This housing joins a robot's elbow to the reducer that turns its forearm. 400 a year. Datum: forearm axis and the elbow's front face; angles anticlockwise from 3 o'clock, seen from the front.

- Elbow: its gear room's mouth is a 171 mm circle on the axis and a 183 mm one centred 38 mm lower, joined by tangents. M6 threads: radius 94.5 at 14, 52, 90, 128, 166°; radius 100.5 about the lower centre at 186, 220, 253, 287, 320, 354°. Two 6 mm dowels stand out 22 mm, at 71° (upper) and 236° (lower).
- Reducer, entering from behind: 170 mm flange, front face at 33 mm, sixteen M6 clearance holes on 158 mm, first at 11.25°; 145 mm spigot to 55 mm, with a 2 mm O-ring.
- The forearm turns from 57 mm onward. A 6 mm gauge pin enters at 3 o'clock, radius 89.

The gear room holds grease and is filled here. Worst load: 2,500 N m tilting.

The forearm's whole moment crosses this piece, and the arm has to lift it, so it is a sand casting in A356, milled from both sides. It is 55 mm thick, which leaves 2 mm to the turning forearm.

The reducer enters a 171 mm bore and bears on a shoulder at 33 mm. The 22 mm of metal ahead of it takes blind M6 threads 16 mm deep, so no grease escapes along them. The 145 mm bore has a 30° lead-in for the O-ring.

Eleven M6 screws run through to the elbow with sunk heads. The worst one sees about 4 × 2,500 / (11 × 0.195) = 4.7 kN, well under its preload. An O-ring groove follows the gear room's mouth 3 mm outside it, inside the screws.

Below the reducer a cored pocket continues the gear room and leaves a 12 mm front wall, tapped M10 for the grease inlet. The gauge-pin hole is reamed 14 mm deep.

CAD program (CadQuery, mm):

```python
"""Gear cover. X runs forward along the forearm's axis (J4), y toward 3 o'clock and z up; the elbow's front face, the brief's datum, lies at x = 305."""

import math
import cadquery as cq

DRAFT = 1.5
STOCK = 3
LEAD = 0.8  # lead-in chamfer of seats
RING_LEAD_ANGLE = 30
GLAND_DEPTH = 1.15
DRILL_POINT = 118
PLUG_SIZE = 10
ZERO_PIN = 6  # at each axis's zero a gauge pin slides through a reamed hole in one link into one in the next


def front(x, y=0, z=0):
    return cq.Workplane("YZ", origin=(x, y, z))


def rear(x, y=0, z=0):
    return cq.Workplane(cq.Plane((x, y, z), (0, 1, 0), (-1, 0, 0)))


def polar(radius, angle, centre=(0, 0)):
    return centre[0] + radius * math.cos(math.radians(angle)), centre[1] + radius * math.sin(math.radians(angle))


def flipped(points):
    """The same places as seen from the other side of their plane."""
    return [(u, -v) for u, v in points]


def circle_of(diameter, count, start=0.0):
    return [polar(diameter / 2, start + 360 * k / count) for k in range(count)]


def drilled(workplane, at, d, depth, thread=0, thread_depth=0):
    """Cutters for a pattern of blind holes on a workplane; tapped to thread_depth, if they have a thread."""
    r = d / 2
    mouth = [(0, 0), (thread / 2, 0), (thread / 2, -thread_depth), (r, -thread_depth)] if thread else [(0, 0), (r, 0)]
    tip = (0, -depth - r / math.tan(math.radians(DRILL_POINT / 2)))
    drill = cq.Workplane("XZ").polyline([*mouth, (r, -depth), tip]).close().revolve(360, (0, 0), (0, 1)).val()
    return workplane.pushPoints(at).eachpoint(lambda place: drill.moved(place), True)


# J4's reducer
J4_CASE, J4_FLANGE, J4_CORD = 145, 170, 2
J4_CASE_BOLTS = circle_of(158, 16, 11.25)

BARREL_D, EGG_D, EGG_DROP, SEAM_X, COVER_X = 206, 218, 38, 305, 360
GEAR_CASE_WALL = 17.5
BOLT_RIM = 8.5
J4_FLANGE_X = 385 - 47
J4_COVER_BOLTS = [polar(BARREL_D / 2 - BOLT_RIM, a) for a in (14, 52, 90, 128, 166)] + [polar(EGG_D / 2 - BOLT_RIM, a, (0, -EGG_DROP)) for a in (186, 220, 253, 287, 320, 354)]
J4_COVER_PINS = [polar(BARREL_D / 2 - BOLT_RIM, 71), polar(EGG_D / 2 - BOLT_RIM, 236, (0, -EGG_DROP))]
COVER_DOWEL = (6, 32, 10)  # diameter, length and depth in the elbow: they guide this cover, with the forearm on it, before the forearm's cable tube meets its seal in the elbow


def egg(workplane, top=BARREL_D, bottom=EGG_D, drop=EGG_DROP):
    """The J4 gear case's outline: two circles, one below the other, and their tangents."""
    lean = math.degrees(math.asin((bottom - top) / 2 / drop))
    a, b = polar(top / 2, lean), polar(bottom / 2, lean, (0, -drop))
    return (
        workplane.moveTo(*a)
        .threePointArc((0, top / 2), (-a[0], a[1]))
        .lineTo(-b[0], b[1])
        .threePointArc((0, -drop - bottom / 2), b)
        .close()
    )


def gear_room_outline(workplane, grow=0.0):
    """The mouth of the J4 gear room"""
    return egg(workplane, BARREL_D - 2 * (GEAR_CASE_WALL - grow), EGG_D - 2 * (GEAR_CASE_WALL - grow))


J4_ZERO_Y = 89
SEAM_RING, SEAM_GROOVE = 3, 2  # the O-ring's middle from the gear room, and its groove's width

# The drafted casting, milled at both ends
outside = egg(front(SEAM_X - STOCK), BARREL_D + 1, EGG_D + 1).extrude(COVER_X - SEAM_X + 2 * STOCK, taper=DRAFT)
part = outside.intersect(front(SEAM_X, 0, -22).rect(230, 262).extrude(COVER_X - SEAM_X))

# The hollow for the grease below the reducer
POCKET_TOP = -36
inner_r = J4_FLANGE / 2 + 9
outer_r = EGG_D / 2 - GEAR_CASE_WALL
inner_y = math.sqrt(inner_r**2 - POCKET_TOP**2)
outer_y = math.sqrt(outer_r**2 - (POCKET_TOP + EGG_DROP) ** 2)
mouth_x = SEAM_X - STOCK - 2
pocket = (
    front(mouth_x)
    .moveTo(-inner_y, POCKET_TOP)
    .threePointArc((0, -inner_r), (inner_y, POCKET_TOP))
    .lineTo(outer_y, POCKET_TOP)
    .threePointArc((0, -EGG_DROP - outer_r), (-outer_y, POCKET_TOP))
    .close()
    .extrude(COVER_X - 12 - mouth_x)
    .edges("|X")
    .fillet(2)
)

# The reducer's seats, for its flange and for its case; the mouth of the second is wider than the O-ring
flange_r = (J4_FLANGE + 1) / 2
case_r = J4_CASE / 2
ring_lead = J4_CORD / 2
seats = (
    cq.Workplane("XY")
    .polyline([
        (SEAM_X, 0),
        (SEAM_X, flange_r + LEAD),
        (SEAM_X + LEAD, flange_r),
        (J4_FLANGE_X, flange_r),
        (J4_FLANGE_X, case_r + ring_lead),
        (J4_FLANGE_X + ring_lead / math.tan(math.radians(RING_LEAD_ANGLE)), case_r),
        (COVER_X + 1, case_r),
        (COVER_X + 1, 0),
    ])
    .close()
    .revolve(360, (0, 0), (1, 0))
)

groove = (
    gear_room_outline(front(SEAM_X), SEAM_RING + SEAM_GROOVE / 2)
    .extrude(GLAND_DEPTH)
    .cut(gear_room_outline(front(SEAM_X), SEAM_RING - SEAM_GROOVE / 2).extrude(GLAND_DEPTH))
)

part = part.cut(pocket).cut(seats).cut(groove)

# Cover screws (M6) and the grease inlet
part = part.copyWorkplane(front(COVER_X)).pushPoints(J4_COVER_BOLTS).cboreHole(6.6, 11, 8)
part = part.copyWorkplane(front(COVER_X)).pushPoints([(0, -106)]).hole(PLUG_SIZE, 15)

# Dowels, the reducer's screws (M6) and the zero pin
part = part.cut(drilled(rear(SEAM_X), flipped(J4_COVER_PINS), COVER_DOWEL[0] + 0.03, COVER_DOWEL[1] - COVER_DOWEL[2] + 2))
part = part.cut(drilled(rear(J4_FLANGE_X), J4_CASE_BOLTS, 5, 19, thread=6, thread_depth=16))
part = part.cut(drilled(front(COVER_X), [(J4_ZERO_Y, 0)], ZERO_PIN, 14))

result = part
```
